A leg's rod leaves its cylinder through an aluminium cap and needs a bearing there.

1. Rod: 32 mm, ground and hard-chromed. It slides 150 mm at up to 500 mm/s and turns a few degrees about itself.
2. Cap: a 38 mm bore, open from inside the cylinder and 24 mm deep, with a shoulder at the outer end.
3. Side load: up to 200 N, from the leaning leg's own weight and its swings.
4. A little grease reaches it from the ball nut. A wiper outside keeps most of the dust away.
5. It must not creep out of the cap.

Make 300 a year.

The load is light: 200 N over 32 × 24 mm is 0.26 N/mm². Sparse grease and some dust matter more, so I choose phosphor bronze, which runs well against hard chrome and forgives short lubrication.

The bush fills the whole 24 mm depth, because length steadies a rod that sticks out far. It is 38.06 mm outside for a press fit of 0.06 mm, which holds it without a screw or ring. Pressing closes the bore by about 0.04 mm, so I turn it to 32.1 mm. It ends near 32.06 mm and needs no reaming in the cap.

Both outer edges have a 0.5 mm lead-in, so it can go in either way round. Bore and outside are turned in one chucking from cored bar. That keeps the 3 mm wall even, and the rod on the cylinder's axis.

The part in FreeCAD (millimetres):

```python
"""Rod bush."""

import FreeCAD as App
import Part
from FreeCAD import Vector

LEAD_IN = 0.5
ROD_D = 32
BUSH_D = 38
BUSH_L = 24


def half_section(*points):
    """Half a turned piece, as (radius, height)."""
    corners = [Vector(r, 0, z) for r, z in points]
    return Part.Face(Part.makePolygon(corners + corners[:1]))


def sleeve_section(outer, inner, length):
    """A plain ring with a lead-in at each end, as (radius, height)."""
    return [(inner / 2, 0), (outer / 2 - LEAD_IN, 0), (outer / 2, LEAD_IN), (outer / 2, length - LEAD_IN), (outer / 2 - LEAD_IN, length), (inner / 2, length)]


ROD_BUSH = (BUSH_D + 0.06, ROD_D + 0.1, BUSH_L)  # pressing it in closes the bore by 0.04

bush = half_section(*sleeve_section(*ROD_BUSH)).revolve(Vector(0, 0, 0), Vector(0, 0, 1), 360)

result = bush
Part.show(result)
```
